- Presses on the sheet round a punch's point and holds it down while the point withdraws.
- Heights are measured from the guide's shoulder, on which the plate rests; the sheet lies at 7.5 mm.
- Guide: seat 38.1 mm across and 6.5 mm deep, with a 31.75 mm bore through the shoulder.
- Point: oblong, 31.5 × 12 mm. It slides through and must turn a slightly skewed plate into line when the guide is fitted.
- Retaining ring: 1.5 mm square wire, centred at 3.75 mm, 36.1 mm inside. It must shrink by 1.2 mm in diameter, within the plate's rim, to let go.
- The plate goes in and out by hand and must not jam when tilted.
- Load: pulses up to 6.1 kN, 9.1 kN at worst, often on one side of the opening.
- Abrasive scale, slivers and oil. 3,000 a year.

Sheet and slivers rub this face on every hit, so it is D2 at 56 HRC.

The disc is turned with grinding stock and its opening roughed. After hardening it is ground, and the opening is wire-eroded to 31.7 × 12.2 mm, 0.1 mm a side round the point. A 1 mm chamfer at the back leads the point in and turns the plate into line.

The rim groove has to swallow the ring. Pinched, the ring is 34.9 mm inside, so the root is 34.8 mm. That leaves 1.55 mm of wall at the ends of the opening. The groove sits midway up the rim, so the ring latches whichever way up the plate goes in.

In front of the groove the rim is 38.05 mm, a close fit in the seat. Behind it the rim tapers from 37.6 to 36.6 mm, so a tilted plate slides in without wedging.

The part in CadQuery (millimetres):

```python
"""Stripper plate. z = 0 is the face on the guide's shoulder."""

import cadquery as cq

SEAT_D = 38.1  # 1-1/2 in stripper plate seat
POINT_L, POINT_W = 31.5, 12  # within the 31.75 circle of a turret die B
PLATE_D = SEAT_D - 0.05
PLATE_EDGE = 0.3
PLATE_T = 7.5
LAND_D, BACK_D = 37.6, 36.6  # the rim tapers behind the groove, so that a tilted plate doesn't wedge
OPENING_PLAY = 0.2  # round the point
OPENING_LEAD = 1  # chamfer at the back, by which the point turns the plate into line
RING_WIRE, RING_BELOW = 1.5, PLATE_T / 2  # square wire, midway up the rim: it latches with the plate either way up
RING_GROOVE_W = RING_WIRE + 0.3
PLATE_GROOVE_D = 34.8  # swallows the pinched ring

r, root, back, front = PLATE_D / 2, PLATE_GROOVE_D / 2, RING_BELOW - RING_GROOVE_W / 2, RING_BELOW + RING_GROOVE_W / 2
plate = (
    cq.Workplane("XZ")
    .polyline([(0, 0), (BACK_D / 2, 0), (LAND_D / 2, back), (root, back), (root, front), (r, front),
               (r, PLATE_T - PLATE_EDGE), (r - PLATE_EDGE, PLATE_T), (0, PLATE_T)])
    .close()
    .revolve(360, (0, 0, 0), (0, 1, 0))
)
opening = cq.Workplane("XY").slot2D(POINT_L + OPENING_PLAY, POINT_W + OPENING_PLAY).extrude(PLATE_T)
plate = plate.cut(opening)
plate = plate.faces("<Z").wires(cq.selectors.LengthNthSelector(0)).edges().chamfer(OPENING_LEAD)

result = plate
```
